- End wall of a pasta cutter's frame: it carries two cutting rollers and is clamped between a cap outside and two covers inside.
- Datum: centre of the inner face, X across, Y up.
- Roller bushes: 11.05 mm outside, pressed in at (±8.5, 3.5). Up to 300 N each. Their spacing sets the cutters' 0.8 mm overlap.
- M4 tie rods at (±30, 0), 1250 N each.
- Covers: 0.46 mm sheet, outer radius 21.3 mm about (±17.5, 0). Each has three tabs 6 mm wide, at -30°, 25° and 70° from the outward horizontal.
- Square bars, 6.35 mm, at (±11.9, -14.7), with 0.2 mm of play. The holes' upper ends lean 7.7° toward the middle.
- Cap: oblong, 87.1 x 52.1 mm, with a 1 mm chamfer at its seat; the plate must locate it.
- Keep within 100 x 62 mm.
- Dough on one side, grease on the other. 60,000 a year; one pattern fits both ends.

The spacing of the roller seats matters most, because an error there changes the cutters' overlap directly. Both 11 mm seats are therefore reamed together in one jig.

The plate is 1.21 mm 430 stainless, blanked and flanged into a shallow dish, 90 x 55 mm. The holes are pierced after flanging, so forming can't shift them. At 300 N a bush bears on 11 x 1.21 mm, or 23 MPa.

The 4.9 mm rim locates the cap with 0.24 mm of play all round. Its inner bend radius of 1.2 mm fits under the cap's chamfer, so the cap seats on the flat.

The tab slots are 1.5 mm wide and reach inward from the cover's outer face, which leaves 0.05 mm of play there and easy entry on the inside. The bar holes are 6.55 mm square. All the holes are symmetrical about the vertical, so the same plate serves either end.

CAD program (FreeCAD, mm):

```python
"""Side plate."""

from math import cos, degrees, radians, tan
import FreeCAD as App
import Part
from FreeCAD import Vector

WIDTH = 90
HEIGHT = 55
NOSE_X = (WIDTH - HEIGHT) / 2  # centre of each half-round nose
PLATE_RIM, PLATE_BEND = 4.9, 1.2
PLATE_T = 1.21
ROD_X = 30
ROD_HOLE = 4.5
COVER_R = 21.3
TAB_W = 6
TAB_ANGLES = (-30, 25, 70)
TAB_PLAY, TAB_GAP, TAB_SLOT_W, TAB_SLOT_R = 0.2, 0.05, 1.5, 0.5  # the slots reach inward, under the cover
CENTRES = 17
AXIS_UP = 3.5
GROOVE_D = 10.5  # room for a sheet of 2 under the opposite land
ROLLER_BUSH = (8, 11, 3.6, 13.5, 0.8, 0.05)
COMB_T = 1.2
COMB_TILT = 12
COMB_BEVEL = 25
TIP_RAMP = 0.6
TOOTH_TIP = 2
BAR_DOWN = 18.5
BAR_W = 6.35
BAR_WALL = 0.5
BAR_PLAY = 0.2
COMB_PRELOAD = 0.5  # the square bars carry combs, whose teeth would reach this far into the rollers' groove floors if they didn't bend; so each presses with about 2 N
BEVEL_AT = GROOVE_D / 2 - COMB_PRELOAD
COMB_TIP = BEVEL_AT / cos(radians(COMB_BEVEL)) - TOOTH_TIP * tan(radians(COMB_BEVEL))
COMB_FACE = COMB_TIP + TIP_RAMP
TUNNEL = BAR_W + BAR_PLAY
TUNNEL_X = COMB_T + TUNNEL / 2 - COMB_FACE
Z_AXIS = Vector(0, 0, 1)
COMB_SEAT = App.Placement(Vector(CENTRES / 2, AXIS_UP, 0), App.Rotation(Z_AXIS, COMB_TILT))
COCK = App.Placement(Vector(0, 0, 0), App.Rotation(Z_AXIS, -degrees(BAR_PLAY / (BAR_W - 2 * BAR_WALL))))  # bar and hole are each turned by their play, so that it takes nothing from the preload
BAR_SEAT = COMB_SEAT * App.Placement(Vector(TUNNEL_X, -BAR_DOWN, 0), App.Rotation()) * COCK
BAR_HOLE = BAR_SEAT * COCK
BORE_SPOTS = [Vector(side * CENTRES / 2, AXIS_UP, 0) for side in (-1, 1)]
ROD_SPOTS = [Vector(side * ROD_X, 0, 0) for side in (-1, 1)]
TAB_SPOTS = [
    App.Placement(Vector(NOSE_X, 0, 0), App.Rotation(Z_AXIS, a))
    * App.Placement(Vector(COVER_R + TAB_GAP - TAB_SLOT_W / 2, 0, 0), App.Rotation())
    for a in TAB_ANGLES
]


def plate_form(inset):
    """The side plate as a solid dish: its outside at inset 0, its inside at one thickness."""
    r = HEIGHT / 2 - inset
    outline = Part.Wire([
        Part.LineSegment(Vector(-NOSE_X, -r, inset), Vector(NOSE_X, -r, inset)).toShape(),
        Part.Arc(Vector(NOSE_X, -r, inset), Vector(NOSE_X + r, 0, inset), Vector(NOSE_X, r, inset)).toShape(),
        Part.LineSegment(Vector(NOSE_X, r, inset), Vector(-NOSE_X, r, inset)).toShape(),
        Part.Arc(Vector(-NOSE_X, r, inset), Vector(-NOSE_X - r, 0, inset), Vector(-NOSE_X, -r, inset)).toShape(),
    ])
    form = Part.Face(outline).extrude(Vector(0, 0, PLATE_RIM - inset))
    bottom_edges = [e for e in form.Edges if e.BoundBox.ZMax < inset + 0.01]
    return form.makeFillet(PLATE_BEND + PLATE_T - inset, bottom_edges)


def opening(length, width, radius, spot):
    """A block with rounded corners, as thick as the plate, centred on its spot."""
    block = Part.makeBox(length, width, PLATE_T, Vector(-length / 2, -width / 2, 0))
    corners = [e for e in block.Edges if e.BoundBox.ZLength > PLATE_T / 2]
    block = block.makeFillet(radius, corners)
    block.Placement = spot
    return block


tab_slots = [opening(TAB_SLOT_W, TAB_W + 2 * TAB_PLAY, TAB_SLOT_R, spot) for spot in TAB_SPOTS]
bar_hole = opening(TUNNEL, TUNNEL, BAR_WALL, BAR_HOLE)
openings = Part.makeCompound(tab_slots + [bar_hole])

bores = [Part.makeCylinder(ROLLER_BUSH[1] / 2, PLATE_T, spot) for spot in BORE_SPOTS]
rod_holes = [Part.makeCylinder(ROD_HOLE / 2, PLATE_T, spot) for spot in ROD_SPOTS]

plate = (
    plate_form(0)
    .cut(plate_form(PLATE_T))
    .cut(bores + rod_holes)
    .cut(openings)
    .cut(openings.mirror(Vector(0, 0, 0), Vector(1, 0, 0)))
)

result = plate
Part.show(result)
```
